The mains button of a monitor is pushed by a finger and drives a switch cap behind it. It must go in from the front and stay in place when the switch is taken away. Distances in mm run back from the set's front face, on the button's axis.

- Well: 10 wide and 12.5 high at its floor, slightly wider toward the front. The floor lies from 17 to 20 and has two openings, 5 wide and 3 high, centred 4.75 above and below the axis.
- Return spring: 6 outside and 5.1 inside diameter, on the well's floor; 1.1 N at rest, 2.2 N pushed in.
- Switch cap: flat face at 22.7, 11 wide, reaching at least 7 above and below the axis; resists with 4 N.
- Travel: 3.5, with a firm stop at each end.
- Finger face: 1 to 2 proud of the set's front.
- 30,000 a year, indoors.

One ABS moulding does the guiding, catching and pushing. The head is 9.2 × 11.7 mm at the face and 15 mm deep, and grows to 9.5 × 12 mm at its back by draft. That leaves 0.25 mm a side at the well's floor. It is cored to a 1.2 mm wall, so the 6 mm spring fits inside, and a small peg keeps it within 1.4 mm of the axis.

Two legs pass through the floor's openings. Their barbs hook 0.55 mm behind the floor and set the rest position, with the face 1.5 mm proud. The head's rear rim lands on the floor after 3.5 mm, so a hard push goes into the housing and not the switch.

Each leg is about 1.1 mm thick and 6.5 mm long to its barb. Snapping in strains it by 1.5 × 1.1 × 0.55 / 6.5² = 2.1%, acceptable for a single bend in ABS. The leg ends stop 0.2 mm short of the cap, so the switch is unloaded at rest.

CAD program (FreeCAD, mm):

```python
"""Power knob.

y runs back from its finger face, which at rest is 1.5 in front of the set's front face; z is up.
KNOB_FACE, WELL_FLOOR, WELL_END and LEG_END are measured from the set's front face.
"""

import FreeCAD as App
import Part
from FreeCAD import Vector

DRAFT = 0.01
KNOB_W = 9.5
KNOB_H = 12
KNOB_FACE = -1.5
KNOB_WALL, KNOB_TRAVEL, WELL_FLOOR, WELL_END, LEG_END = 1.2, 3.5, 17, 20, 22.5


def rib(w, h, root, tip, r):
    """A rib or core along y, w x h at its tip and drafted toward its root, with corners of radius r."""
    length = root - tip
    g = DRAFT * length
    x, z = w / 2, h / 2
    body = Part.makeWedge(-x, tip, -z, -z - g, -x - g, x, root, z, z + g, x + g)
    return body.makeFillet(r, [e for e in body.Edges if e.BoundBox.YLength > length / 2])


def post(d, root, tip):
    """A boss along y, d across at its tip."""
    length = tip - root
    return Part.makeCone(d / 2 + DRAFT * length, d / 2, length, Vector(0, root, 0), Vector(0, 1, 0))


head, catch, end = (y - KNOB_FACE for y in (WELL_FLOOR - KNOB_TRAVEL, WELL_END, LEG_END))
top = KNOB_H / 2

knob = rib(KNOB_W - 0.3, KNOB_H - 0.3, head, 0, r=1.2)
knob = knob.makeFillet(0.6, [e for e in knob.Edges if e.CenterOfMass.y < 0.01])
knob = knob.cut(rib(KNOB_W - 0.3 - 2 * KNOB_WALL, KNOB_H - 0.3 - 2 * KNOB_WALL, head, KNOB_WALL, r=0.5))
knob = knob.fuse(post(2.4, KNOB_WALL, KNOB_WALL + 3))  # keeps the spring near the axis

# Two springy legs with barbs
profile = [
    (head, top - 1.15),
    (end, top - 1.05),
    (end, top - 0.3),
    (catch + 0.5, top + 0.8),
    (catch, top + 0.8),
    (catch, top),
    (head, top),
]
outline = Part.makePolygon([Vector(-2, y, z) for y, z in profile + profile[:1]])
leg = Part.Face(outline).extrude(Vector(4, 0, 0))
knob = knob.fuse(leg).fuse(leg.mirror(Vector(0, 0, 0), Vector(0, 0, 1)))

result = knob.removeSplitter()
Part.show(result)
```
